- Holds the front bearing of a small motor and takes the axial force that presses its rotor on. Heights count from the cover's top face.
- Cover: boss 49 across with a 28 mm bore; M2 threads on radius 19 at 90, 210 and 330 degrees.
- Bearing: 8 x 22 x 7, lying from -5.5 to +1.5; its inner ring, 12.5 across, turns.
- Shim: 21 outside, 15.06 bore, 0.2 to 0.8 thick and nominally 0.5, between the bearing's outer ring and this part.
- Shaft: 8 mm, passing outward at up to 150 rpm.
- Below, a turning flange reaches -6.5, and its screw tips -5.9. Outside, the driven hub starts at +4, and the machine's opening is 50 mm.
- Force: 175 N outward through the shim, plus up to 38 N sideways.
- It must come off and go back without losing its centre.
- Quantity: 1,000 a year, for dry rooms.

Everything that locates the bearing is on one side, so spigot, land and pocket are turned from 6061 bar in one setting; then the part is faced and drilled.

The spigot is 27.96 mm across and 5 mm long, with 0.04 mm of play, so the cap finds its centre again after each shim change. The 22 mm pocket is 7 mm deep: 6.5 mm of bearing and the 0.5 mm shim. A 15 mm relief above the shoulder keeps the turning inner ring clear.

The cap seats on a 45 mm land, 1.5 mm high, under a 49 mm rim 2 mm thick. The top lies at +3.5, below the hub. An 8.4 mm hole gives the shaft 0.2 mm a side. The screw heads sink into counterbores 2.3 mm deep, with 1.2 mm of metal below them. Each screw carries 175 / 3 = 58 N.

The part in CadQuery (millimetres):

```python
"""Bearing cap. Z counts outward from the spigot's lower end, which lies 5 mm below the cover's top face."""

import cadquery as cq

EDGE = 0.3  # broken edges and lead-ins
SLIP = 0.04  # play of a pilot in its bore, taken off the pilot
CLEARANCE = {2: 2.4, 2.5: 2.9, 3: 3.4}
BOSS_D = 49
CAP_BORE = 28
CAP_RIM_T = 2
CAP_LAND_D, CAP_LAND_H = 45, 1.5  # the cap seats on this land, which leaves a gap under its rim
CAP_SPIGOT_H = 5
CAP_POCKET_H = 7  # for the front bearing and the shim
CAP_RELIEF_D, CAP_RELIEF_H = 15, 0.5  # clears the bearing's inner ring
CAP_HOLE = 8.4
CAP_THREAD, CAP_SCREWS, CAP_SCREW_R, CAP_SCREW_START = 2, 3, 19, 90  # evenly spaced
CAP_HEAD_BORE, CAP_HEAD_DEPTH = 4.4, 2.3
CAP_H = CAP_SPIGOT_H + CAP_LAND_H + CAP_RIM_T
BEARING_608 = (8, 22, 7, 12.5)


def revolved(*points):
    """A half section revolved about Z, from (diameter, z) corners."""
    return (
        cq.Workplane("XZ")
        .polyline([(d / 2, z) for d, z in points])
        .close()
        .revolve(360, (0, 0, 0), (0, 1, 0))
    )


spigot, rim = CAP_BORE - SLIP, CAP_SPIGOT_H + CAP_LAND_H
pocket = BEARING_608[1]
cap = revolved((0, 0), (spigot - 2 * EDGE, 0), (spigot, EDGE), (spigot, CAP_SPIGOT_H), (CAP_LAND_D, CAP_SPIGOT_H), (CAP_LAND_D, rim),
               (BOSS_D - 2 * EDGE, rim), (BOSS_D, rim + EDGE), (BOSS_D, CAP_H - EDGE), (BOSS_D - 2 * EDGE, CAP_H), (0, CAP_H))
# Pocket of the front bearing, 22 H7; the preload bears on its shoulder through the shim
cap = cap.cut(revolved((0, 0), (pocket + 2 * EDGE, 0), (pocket, EDGE), (pocket, CAP_POCKET_H), (CAP_RELIEF_D, CAP_POCKET_H),
                       (CAP_RELIEF_D, CAP_POCKET_H + CAP_RELIEF_H), (0, CAP_POCKET_H + CAP_RELIEF_H)))
cap = (
    cap.faces(">Z")
    .workplane(origin=(0, 0, CAP_H))
    .hole(CAP_HOLE)
    .faces(">Z")
    .workplane(origin=(0, 0, CAP_H))
    .polarArray(CAP_SCREW_R, CAP_SCREW_START, 360, CAP_SCREWS)
    .cboreHole(CLEARANCE[CAP_THREAD], CAP_HEAD_BORE, CAP_HEAD_DEPTH)
)

result = cap
```
